This lid closes the dirt basket of a pool robot and is also what the owner lifts the basket by.

Datum in mm: x from the centre plane, y from the front axle, z from the floor.

- Basket rim at z 152: x ±103, y 19 to 127, wall 2; corner radii 34 in front, 8 behind.
- On both sides at y 86 the basket has a lug 12 wide, out to x 104.7, underside at z 136.2.
- Beside it, the hull leaves room to x ±116.
- The robot's hood lies above: inner face near z 227.5 over y 86; x ±83 at y 44, z 199; x ±88 at y 80, z 209.
- The basket must not rise off its inlet while the hood is shut.
- It adds at least 0.5 litre, and lets trapped air out within seconds when the robot is set in water.
- One finger on each side opens it. Load 1 kg of wet leaves; 20,000 a year.

The catches have to flex thousands of times in chlorinated water, which is work for polypropylene, moulded in one piece with them.

Each catch is an arm 1.6 mm thick and 19 mm wide at the hook, hanging from the rim. Its barb overlaps the lug by 1.3 mm. Bent by that much over 16 mm, the arm is strained by 1.5·1.6·1.3/16² = 1.2 %. The tab reaches down to z 124, so a finger has a longer lever than the hook and about 5 N frees it.

The dome uses the room under the hood: it rises to z 205 with sides leaning 14°, and its large front corner radii follow the hood. It adds more than half a litre. Four 3 mm holes in its top let the air out.

An upright grip stands across the dome and ends at z 226.5, 1 mm under the hood. So the shut hood keeps the basket on its inlet. A 3 mm collar centres the lid inside the basket's rim.

The model, in CadQuery:

```python
"""Basket lid."""

import math
import cadquery as cq


def tan(angle):
    return math.tan(math.radians(angle))


def both(half):
    """Points on the left, and their mirror images on the right."""
    return [*half, *((-x, *rest) for x, *rest in reversed(half) if x)]


DRAFT = 0.6
SHUT_OFF = 3.2  # the lean of an edge along which a mould's halves shut on each other
BASKET, BASKET_Z, BASKET_WALL, BASKET_CORNERS = (103, 19, 127), (22, 152), 2, (34, 8)
SIDE_WINDOW_Y = 86
BASKET_DOME, DOME_LEAN, GRIP_TOP, VENT_D, VENTS = 205, 14, 226.5, 3, [(50, 44), (78, 102)]
LATCH_X, LATCH_Z, LATCH_W, LATCH_T, LATCH_TAB, HOOK_WIDTH, BARB = 105, 136, 19, 1.6, (111, 124), 12, 1.3


def prism(plan, z0, z1, draft=0.0):
    """A basket plan drawn up from z0 to z1; it narrows on the way by the draft."""
    middle = (BASKET[1] + BASKET[2]) / 2
    return cq.Workplane("XY", origin=(0, middle, z0)).placeSketch(plan).extrude(z1 - z0, taper=draft)


def basket_plan(grow=0.0, radii=BASKET_CORNERS):
    half, front, rear = BASKET
    return (
        cq.Sketch()
        .rect(2 * (half + grow), rear - front + 2 * grow)
        .vertices("<Y")
        .fillet(radii[0] + grow)
        .reset()
        .vertices(">Y")
        .fillet(radii[1] + grow)
        .reset()
    )


def dome_plan(grow=0.0):
    return basket_plan(grow - 5.5, (58, 23))


def latch_tapered(section, width):
    """A part of the lid's latch, so wide at the hook; it narrows from the rim down."""
    top = BASKET_Z[1]
    half = lambda z: width / 2 + (min(z, top) - LATCH_Z) * tan(SHUT_OFF)
    sides = both([(half(z), z) for z in (LATCH_TAB[1] - 1, top, top + 5)])
    origin = (0, SIDE_WINDOW_Y, 0)
    return (
        cq.Workplane("XZ", origin=origin)
        .polyline(section)
        .close()
        .extrude(width, both=True)
        .intersect(cq.Workplane("YZ", origin=origin).polyline(sides).close().extrude(200))
    )


top, rim, (tab_x, tab_z), outer = BASKET_Z[1], BASKET_Z[1] + BASKET_WALL, LATCH_TAB, LATCH_X + LATCH_T
knee, barb = LATCH_Z - 5, LATCH_X - 0.3 - BARB
arm = latch_tapered(
    [
        (BASKET[0] - 1, top),
        (LATCH_X - 0.2, top),
        (LATCH_X, knee),
        (tab_x - LATCH_T, tab_z),
        (tab_x + 0.4, tab_z),
        (outer, knee + 0.6),
        (outer - 0.25, rim),
        (BASKET[0] - 1, rim),
    ],
    LATCH_W,
)
hook = latch_tapered(
    [(LATCH_X + 0.5, LATCH_Z), (barb, LATCH_Z), (barb, LATCH_Z - 1), (LATCH_X, knee), (LATCH_X + 0.5, knee)],
    HOOK_WIDTH,
)
window = latch_tapered(
    [(barb, LATCH_Z), (LATCH_X, LATCH_Z), (LATCH_X + 0.2, rim), (barb - (rim - LATCH_Z) * tan(SHUT_OFF), rim)],
    HOOK_WIDTH,
)
grip = (
    cq.Workplane("XZ", origin=(0, SIDE_WINDOW_Y, 0))
    .polyline(both([(45, BASKET_DOME), (36, GRIP_TOP)]))
    .close()
    .extrude(2, both=True)
    .intersect(
        cq.Workplane("XY", origin=(0, SIDE_WINDOW_Y, BASKET_DOME))
        .rect(100, 2.4)
        .extrude(GRIP_TOP + 3 - BASKET_DOME, taper=DRAFT)
    )
)
lip = prism(basket_plan(-BASKET_WALL - 0.3), top, top + 3, 2).mirror("XY", (0, 0, top))

lid = (
    prism(basket_plan(), top, rim)
    .union(lip)
    .union(prism(dome_plan(), rim, BASKET_DOME, DOME_LEAN))
    .cut(prism(basket_plan(-BASKET_WALL - 1.9), top - 3, top, 2))
    .cut(prism(dome_plan(-1.5), top, BASKET_DOME - BASKET_WALL, DOME_LEAN))
)
# a finger under the tab frees the hook with 5 N
latch = arm.union(hook)
lid = lid.union(latch).union(latch.mirror("YZ"))
lid = lid.cut(window).cut(window.mirror("YZ"))
lid = lid.union(grip)
# the dome's air leaves in 3 seconds; wet mesh would hold it back
lid = lid.cut(
    cq.Workplane("XY", origin=(0, 0, BASKET_DOME - BASKET_WALL))
    .pushPoints(both(VENTS))
    .circle(VENT_D / 2)
    .extrude(BASKET_WALL)
)

result = lid
```
